Two upright side plates, 10 mm thick, stand 1,000 mm apart. Near their top front corners nothing joins them, and a door hangs between them there. Something has to keep that width.

- Each plate has one clearance hole for an M6 screw, put in from outside; the two holes face each other. Take their common axis as datum.
- Free room round the axis: 40 mm to the front and to the back, 90 mm above, but only 23 mm above within 30 mm of each plate, under the door's hinges.
- Worst load: a person leaning with 500 N against one plate at this height. The push has to reach the other plate.
- The spacing should repeat within a few tenths of a millimetre.

Dry, warm air from electronics nearby. One per cabinet, 250 a year.

A long thin strut fails by buckling, so that sets the section. A 20 mm square aluminium bar has I = 13,333 mm⁴ and buckles at π² x 69,000 x 13,333 / 1000² = 9 kN, eighteen times the lean. A 10 mm bar would give way near 570 N, with only 2 mm of metal round an M6 thread.

The bar is sawn to 1,000 mm, drilled and tapped in a jig, and anodised. Its ends butt against the plates, so its length alone sets the width.

Each end has one central M6 thread. A 20 mm screw passes the plate and engages 10 mm. One screw an end is enough, since the bar only pushes and pulls. It sags 0.15 mm under its own 1.1 kg and stays well inside the free room.

The model, in CadQuery:

```python
"""Tie bar."""

import cadquery as cq

INNER, PLATE = 500, 10  # half the room between the side plates; their thickness
TIE = 20
PITCH = {2.5: 0.45, 3: 0.5, 4: 0.7, 5: 0.8, 6: 1, 8: 1.25, 12: 1}


def tap(body, end, d, length, grip):
    """A tapped hole for a screw in the middle of an end face, blind with the tap drill's run-on."""
    pitch = PITCH[d]
    depth = length - grip + 2 * pitch
    return body.faces(end).workplane().cboreHole(d - pitch, d, depth, depth + 2 * pitch)


bar = cq.Workplane("XY").box(2 * INNER, TIE, TIE)
for end in (">X", "<X"):
    bar = tap(bar, end, 6, 20, PLATE)

result = bar
```
